- Connects a drone's spray atomizer to the stalk that it hangs from, and closes the top of its motor housing.
- Datum: the housing's top face, z up; everything is coaxial.
- Housing: 48 mm outside, 34 mm bore, with four M3 threads on a 20 mm radius.
- Stalk: aluminium tube, 20 mm outside and 17 mm inside, coming down from above. It stays with the cap when the atomizer is taken off.
- A 5 mm motor cable passes from the stalk into the housing.
- Loads: about 0.25 kg hanging, 0.2 N m of motor torque, and knocks from crops.
- Liquid should run off the top. Chemicals and daily rinsing.
- 1,000 a year.

Everything here is round and coaxial, so the cap is turned from 6061-T6 bar, with only the four screw holes drilled after.

The stalk is bonded into a 20.1 mm socket. It rests on a shoulder 6 mm above the housing, which leaves 13 mm of bond: π × 20 × 13 = 820 mm². At a 10 mm radius the motor's 0.2 N m is 20 N, or 0.02 MPa, so knocks decide, and the long socket resists tilting. Below the shoulder a 14 mm hole passes the cable.

A flange 4.5 mm thick and 46 mm across covers the housing's bore. Its four 3.4 mm holes match the threads, so the atomizer comes off for service while the bond stays whole.

From the flange a cone narrows to 25 mm at the stalk. It sheds liquid, and puts most metal at the foot of the socket. The cone starts at a 16 mm radius, which leaves 1.2 mm beside the M3 screw heads.

The part in CadQuery (millimetres):

```python
"""Atomizer cap."""

import cadquery as cq

CONE_OUTSIDE = [(23, 0), (23, 4), (22.5, 4.5), (16, 4.5), (12.5, 19), (12, 19.5)]
CONE_INSIDE = [(10.5, 19.5), (10.05, 19), (10.05, 6), (7, 6), (7, 0)]
CONE_SCREWS = 20
CLEAR = {3: 3.4, 4: 4.5, 5: 5.5, 6: 6.6}

FRONT = "XZ"  # sketches in (x, z), seen from -y

result = (
    cq.Workplane(FRONT)
    .polyline(CONE_OUTSIDE + CONE_INSIDE)
    .close()
    .revolve(360, (0, 0, 0), (0, 1, 0))
    .faces("<Z")
    .workplane(origin=(0, 0, 0))
    .polarArray(CONE_SCREWS, 45, 360, 4)
    .hole(CLEAR[3])
)
```
